The operator of a disinfection tower sets 1 to 15 minutes on a dial, often wearing gloves. Design what the hand turns. Heights are from the dial's face.

- The shaft is 6 mm in diameter and ends at height 12.5. Its top 7 mm has a flat, 1.5 mm from the axis.
- A nut, 10 mm across flats and 2 mm high, lies on the dial. The threaded bush inside it, 7 mm in diameter, ends at height 3.5.
- Minute marks start 17 mm from the axis, 20° apart, and must stay visible.
- At mid-travel the flat faces away from the operator, and the setting must read towards them.
- It must not rub on the dial, slip on the shaft or work loose.
- Wiped with disinfectant; 150 a year.

At 150 a year a mould is not worth making, so the knob is turned from 6061 and anodised black.

It is 30 mm in diameter, the most that leaves a clear 2 mm before the minute marks, and 15 mm high for a gloved grip. It runs 0.5 mm above the dial. A recess 14 mm wide and 4 mm deep swallows the nut, whose corners measure 11.5 mm, and clears the bush by 1 mm.

The 6 mm bore ends 12 mm up, where the shaft's end stops it and so sets the gap to the dial. The top stays closed, so no liquid runs down the shaft.

An M4 set screw, 8 mm above the underside, meets the shaft's flat and carries the torque without relying on friction. Threadlocker keeps the screw from working loose. The pointer is a groove 1.5 mm wide and 0.5 mm deep, milled opposite the screw, so it faces the operator at mid-travel. It runs out into the rounded edge, close to the marks.

CAD program (OpenSCAD, mm):

```openscad
// Knob. z = 0 is its underside, 0.5 above the dial's face; the operator stands towards -Y.

$fn = 96;
eps = 0.01;

SHAFT_D = 6;
KNOB_D = 30;
KNOB_H = 15;
KNOB_RECESS = 14;
KNOB_SKIRT = 4;
KNOB_BORE = 12;
KNOB_SCREW_Z = 8;
KNOB_SCREW_D = 4;
KNOB_CHAMFER = 0.5;
KNOB_FILLET = 2;
POINTER_W = 1.5;
POINTER_DEPTH = 0.5;
POINTER_IN = 5;

module knob_profile() {
    polygon(concat(
        [
            [KNOB_RECESS / 2, 0],
            [KNOB_D / 2 - KNOB_CHAMFER, 0],
            [KNOB_D / 2, KNOB_CHAMFER]
        ],
        [for (a = [0 : 3.75 : 90])
            [KNOB_D / 2 - KNOB_FILLET + KNOB_FILLET * cos(a),
             KNOB_H - KNOB_FILLET + KNOB_FILLET * sin(a)]],
        [
            [0, KNOB_H],
            [0, KNOB_BORE],
            [SHAFT_D / 2, KNOB_BORE],
            [SHAFT_D / 2, KNOB_SKIRT],
            [KNOB_RECESS / 2, KNOB_SKIRT]
        ]
    ));
}

module screw_hole() {
    translate([0, 0, KNOB_SCREW_Z])
        rotate([-90, 0, 0])
            cylinder(d = KNOB_SCREW_D, h = KNOB_D);
}

// A groove in the top, open at the rim.
module pointer() {
    translate([0, 0, KNOB_H - POINTER_DEPTH])
        linear_extrude(POINTER_DEPTH + eps)
            hull()
                for (y = [-KNOB_D, -POINTER_IN])
                    translate([0, y])
                        circle(d = POINTER_W);
}

module knob() {
    difference() {
        rotate_extrude()
            knob_profile();
        screw_hole();
        pointer();
    }
}

knob();
```
